Inside a robot's forearm, a bundle of leads and air hoses comes out of a joint that twists ±200°. It must be anchored right at the exit, so that the twisting never reaches the plugs beyond.

Datum: the flat end face of the joint's flange, with z along the joint's axis into the forearm.

- The leads leave through an 18 mm hole on the axis. They are gathered to 13.6 x 13.2 mm, centred 0.5 mm from the axis toward the screws below.
- A nylon strap 3.6 mm wide holds them.
- Two of the flange's M3 screws, with 5.5 mm heads, may be used: at x = 19.3, y = ±5.2 mm.
- Everything must stay inside a 56 mm bore round the axis.
- Allow 20 N of pull along the leads, either way.
- 1,200 a year.

The strap needs something upright beside the bundle, and the only fixing is two screws off to one side. An L of sheet metal does both jobs. I use 1.5 mm DC01, laser cut, bent once to a 1.5 mm inside radius and zinc plated.

The foot is 19 mm wide, takes both screws in 3.4 mm holes and ends 24 mm from the axis, with its corners rounded to 2 mm, which leaves about 2.8 mm to the bore. The tongue's near face stands at x = 7.3, against the bundle. Its straight neck is 8 mm wide and 4.5 high, enough for the 3.6 mm strap. Above that it widens to 11 mm, so the strap cannot slip off the end.

The bundle is wider than the neck, so the strap presses leads against the tongue's edges, just where the twisting begins. Left square from the laser, these edges would chafe the leads, so those of the tongue and the bend are rounded to 0.5 mm before plating.

A pull away from the flange bends the 8 mm neck where it joins the foot: 20 N x 12.8 mm / 3 mm³ = 85 MPa, which mild sheet stands.

The model, in CadQuery:

```python
"""Harness bracket. Lies under two of the flange's screws; the harness is tied to its tongue."""

import math
import cadquery as cq

CLEARANCE = {3: 3.4, 4: 4.5, 5: 5.5, 6: 6.6, 8: 9}
GEAR4_OUT_PCD = 40
GEAR4_OUT_HOLES = 12


def polar(r, angle):
    return r * math.cos(math.radians(angle)), r * math.sin(math.radians(angle))


BRACKET_T = 1.5
BRACKET_R = 1.5
BRACKET_Y = 7.3
BRACKET_TONGUE = (8, 7.5, 11)
BRACKET_EDGE = 0.5  # the round on the tongue's and the bend's edges, which spares the leads

OUT4_TURN = 180 / GEAR4_OUT_HOLES  # puts two screws side by side, for the harness bracket
BRACKET_SPOTS = [polar(GEAR4_OUT_PCD / 2, s * OUT4_TURN) for s in (-1, 1)]
BRACKET_BEND_X = BRACKET_Y + BRACKET_T + BRACKET_R
BRACKET_BEND_Z = BRACKET_T + BRACKET_R


def bracket_foot():
    x0, x1 = BRACKET_BEND_X + 3, 24
    plate = (
        cq.Workplane("XY")
        .center((x0 + x1) / 2, 0)
        .rect(x1 - x0, 19)
        .extrude(BRACKET_T)
        .edges("|Z")
        .fillet(2)
    )
    strip = (
        cq.Workplane("XY")
        .center((BRACKET_BEND_X + 20) / 2, 0)
        .rect(20 - BRACKET_BEND_X, BRACKET_TONGUE[0])
        .extrude(BRACKET_T)
    )
    holes = cq.Workplane("XY").pushPoints(BRACKET_SPOTS).circle(CLEARANCE[3] / 2).extrude(BRACKET_T)
    return plate.union(strip).cut(holes)


def bracket_tongue():
    """From where the bend ends; the head keeps the tie on."""
    half, neck, end = BRACKET_TONGUE[0] / 2, *BRACKET_TONGUE[1:]
    return (
        cq.Workplane("YZ", origin=(BRACKET_Y, 0, 0))
        .polyline([
            (-half, BRACKET_BEND_Z), (-half, neck), (-half - 1.5, neck), (-half - 1.5, end),
            (half + 1.5, end), (half + 1.5, neck), (half, neck), (half, BRACKET_BEND_Z),
        ])
        .close()
        .extrude(BRACKET_T)
    )


bend = (
    cq.Workplane("YZ", origin=(BRACKET_BEND_X, 0, 0))
    .moveTo(0, BRACKET_T / 2)
    .rect(BRACKET_TONGUE[0], BRACKET_T)
    .revolve(90, (0, BRACKET_BEND_Z), (1, BRACKET_BEND_Z))
)

# All edges but those through the sheet's thickness, at the foot, and where the bend runs into the tongue
bracket = (
    bend.union(bracket_tongue())
    .edges("not |X")
    .filter(lambda e: e.Center().x < BRACKET_BEND_X - 0.1 and abs(e.Center().z - BRACKET_BEND_Z) > 0.1)
    .fillet(BRACKET_EDGE)
    .union(bracket_foot())
)

result = bracket
```
